This shaft brings a servomotor's torque, 25 N m at peak and up to 4,450 rpm, to the wheel that rolls a robot's wrist. Positions run along the shaft from the rear face of its main bearing.

- Drive: a sleeve with an internal involute spline, module 0.6, 23 teeth, 20° pressure angle. The spline runs from −51 to −15, where the sleeve ends.
- A lip seal for a 20 mm shaft from −8 to −1, and a 6004 bearing from 0 to 12. The shaft is pushed in from the front.
- The driven wheel has module 2, 65 teeth and 20° pressure angle. It lies from 38 to 56, with its axis 82 mm away.
- On that same axis a second wheel, 134 mm across, turns from 16 to 34. Do not touch it.
- A 6002 bearing from 60 to 69.

It runs in oil. 3,000 a year.

Centre distance and wheel leave one answer for the teeth: 2 × 82 / 2 − 65 = 17, over the wheel's 18 mm width. The teeth are cut on the shaft itself. A separate pinion would need a bore and key under a root diameter of only 29 mm.

From the rear come 24 mm of spline, a run-out neck of 12 mm diameter, and a 20 mm journal for seal and bearing. Then follows a 26 mm shoulder that stops on the bearing's inner ring. This shoulder also passes the second wheel: 82 − 67 − 13 leaves 2 mm. The front ends in a 15 mm journal.

The neck is the weakest section. At 25 N m it sees 16T/πd³ = 74 MPa, which suits 42CrMo4.

The blank is turned, teeth and spline are hobbed, and the flanks are hardened. So is the seal's track on the 20 mm journal, to 55 HRC, as the lip runs at up to 4.7 m/s. The journals are made to size after hardening, 0.01 mm over nominal, so the inner rings do not creep.

The part in build123d (millimetres):

```python
"""A4 pinion, along z with its front toward +z; the rear face of its main bearing lies at z = 771."""

import math
from build123d import *

LEAD = 0.5
JOURNAL_GRIP = 0.005
PRESSURE_ANGLE, BACKLASH = 20, 0.12
SPLINE_MODULE = 0.6
SPLINE_TEETH = 23
SPLINE_PLAY = 0.04
SPLINE_R = 7.5
SPLINE_NECK_R = 6
RUN_OUT = 10
ARM_REAR = -194
ROOT_FACE = 831
ROOT_FLOOR = 783
SPUR_MODULE = 2
WRIST_PINION = 17
WHEEL_W = 18
A4_WHEEL_X = 809
SLEEVES = (ARM_REAR + 7, 756)
PINION_TAIL = 722
BEARINGS = {"6002": (15, 32, 9, 21.2), "6004": (20, 42, 12, 27), "6005": (25, 47, 12, 32), "6202": (15, 35, 11, 21.4), "61910": (50, 72, 12, 57), "5007": (35, 62, 36, 45), "5009": (45, 75, 40, 57)}  # ISO 15: bore, outside, width, inner ring
ADD, CUT = Mode.ADD, Mode.SUBTRACT
Z = Vector(0, 0, 1)


def polar(r, angle):
    return r * math.cos(math.radians(angle)), r * math.sin(math.radians(angle))


def corners(profile):
    """Each corner of a closed profile as one point, the two ends of its chamfer, or three points of its arc."""
    points, out = [Vector(*p[:2]) for p in profile], []
    for k, p in enumerate(points):
        size = profile[k][2] if len(profile[k]) > 2 else 0
        a, b = (points[k - 1] - p).normalized(), (points[(k + 1) % len(points)] - p).normalized()
        if size >= 0:
            out.append([p + a * size, p + b * size] if size else [p])
        else:
            half = math.radians(a.get_angle(b)) / 2
            out.append([p - a * size / math.tan(half), p - (a + b).normalized() * size * (1 / math.sin(half) - 1), p - b * size / math.tan(half)])
    return out


def sketch(profile, at=Plane.XY):
    turns = corners(profile)
    with BuildSketch(at) as face:
        with BuildLine():
            for before, corner in zip(turns[-1:] + turns, turns):
                Line(before[-1], corner[0])
                if len(corner) > 1:
                    (Line if len(corner) == 2 else ThreePointArc)(*corner)
        make_face()
    return face.sketch


def turn(profile, at=Plane.XY, mode=ADD):
    revolve(sketch(profile, Plane(at.origin, at.x_dir, -at.y_dir)), Axis(at.origin, at.z_dir), mode=mode)


def flank(module, teeth, shift=0, backlash=BACKLASH):
    """Radius and half angle of an involute tooth, from its root to its tip."""
    pitch, alpha = module * teeth / 2, math.radians(PRESSURE_ANGLE)
    base, root, tip = pitch * math.cos(alpha), pitch + module * (shift - 1.25), pitch + module * (shift + 1)
    involute = lambda r: math.tan(a := math.acos(min(base / r, 1))) - a
    half = (module * (math.pi / 2 + 2 * shift * math.tan(alpha)) - backlash) / (2 * pitch) + involute(pitch)
    radii = [root, *(max(base, root) + (tip - max(base, root)) * f for f in (0, 0.4, 1))]
    return [(r, math.degrees(half - involute(r))) for r in radii]


def gear(module, teeth, shift, z, backlash=BACKLASH):
    """The outline of a spur gear at height z, with a tooth on +x."""
    steps = flank(module, teeth, shift, backlash)
    with BuildSketch(Plane.XY.offset(z)) as face:
        edges = []
        for k in range(teeth):
            rise, fall = ([polar(r, k * 360 / teeth + way * a) for r, a in steps] for way in (-1, 1))
            edges += [Edge.make_three_point_arc(*rise[1:]), Edge.make_three_point_arc(*fall[1:]), Edge.make_line(rise[3], fall[3]), Edge.make_line(fall[0], polar(steps[0][0], (k + 1) * 360 / teeth - steps[0][1]))]
            if steps[1][0] > steps[0][0]:
                edges += [Edge.make_line(*rise[:2]), Edge.make_line(*fall[:2])]
        make_face(edges)
    return face.sketch


def teeth_on(module, teeth, shift, start, end, backlash=BACKLASH):
    """Cuts the tooth gaps into a blank."""
    with BuildSketch(Plane.XY.offset(start)) as gaps:
        Circle(module * (teeth / 2 + 3))
        add(gear(module, teeth, shift, 0, backlash), mode=CUT)
    extrude(gaps.sketch, end - start, dir=Z, mode=CUT)


def spline_on(start, end):
    teeth_on(SPLINE_MODULE, SPLINE_TEETH, 0, start, end, SPLINE_PLAY)


def wrist_pinion_profile(start, stock=0):
    tip, (journal, nose) = SPUR_MODULE * (WRIST_PINION + 2) / 2, (BEARINGS[size][0] / 2 + JOURNAL_GRIP + stock for size in ("6004", "6002"))
    neck, end = SLEEVES[1] - RUN_OUT, ROOT_FACE + BEARINGS["6002"][2]
    return [(0, PINION_TAIL), (SPLINE_R, PINION_TAIL, LEAD), (SPLINE_R, neck), (SPLINE_NECK_R, neck), (SPLINE_NECK_R, SLEEVES[1]), (journal, SLEEVES[1], 1 + stock), (journal, ROOT_FLOOR), (13, ROOT_FLOOR), (13, start),
            (tip, start), (tip, start + WHEEL_W), (10, start + WHEEL_W), (10, ROOT_FACE), (nose, ROOT_FACE), (nose, end, LEAD + stock), (0, end)]


start = A4_WHEEL_X

with BuildPart() as pinion:
    turn(wrist_pinion_profile(start))
    teeth_on(SPUR_MODULE, WRIST_PINION, 0, start, start + WHEEL_W)
    spline_on(PINION_TAIL, SLEEVES[1] - RUN_OUT)

result = pinion.part
```
